Wanted: the part that keeps the two bearings of a stacker's load roller apart on their axle.

- Axle: 19.97 mm, ground.
- Bearings: 6204, whose inner rings are 28.6 mm across at the face. The seals and outer rings begin just outside that and turn.
- The roller's hub has shoulders that hold the outer rings 41 mm apart; between them its bore is 41 mm.
- Side load: up to 2 kN when the truck turns on the spot, passed from one inner ring to the other.
- It is threaded onto the axle blind, inside the roller.
- Four to a truck, 600 a year.

The length has to match the hub's shoulders, 41 mm, or the two bearings would be squeezed against each other through their balls. So the end faces are the only surfaces that need care.

I part it off from S355 precision tube, skim the outside and face it. At 27 mm outside it bears on the inner rings only, and stays 0.8 mm inside their edge when centred. With all its play on the axle to one side it still stays nearly 0.3 mm inside, clear of the turning seals. The 21 mm bore leaves 0.5 mm round the axle, so the sleeve slides on easily and needs no boring. But it doesn't find the axle by itself: loose in the hub's 41 mm bore it can drop 7 mm off centre, and would then stop the axle. So a dummy axle, 19.9 mm across and 69 mm long, goes through the first bearing and the sleeve before the second bearing is pressed in, and stays there until the real axle pushes it out.

The 3 mm wall gives 226 mm² of end face, and 2 kN presses on it with under 9 MPa. A plain tube is enough; it needs no hardening and no seat of its own.

The model, in FreeCAD:

```python
"""Roller sleeve."""

import FreeCAD as App
import Part
from FreeCAD import Vector

ROCKER_Y = 37.5
BEARING = (20, 47, 14)
SPACER_D = 27
SPACER_WALL = 3
SPACER_T = 3

length = 2 * (ROCKER_Y - SPACER_T - BEARING[2])

sleeve = Part.makeCylinder(SPACER_D / 2, length)
sleeve = sleeve.cut(Part.makeCylinder(SPACER_D / 2 - SPACER_WALL, length))

result = sleeve
Part.show(result)
```
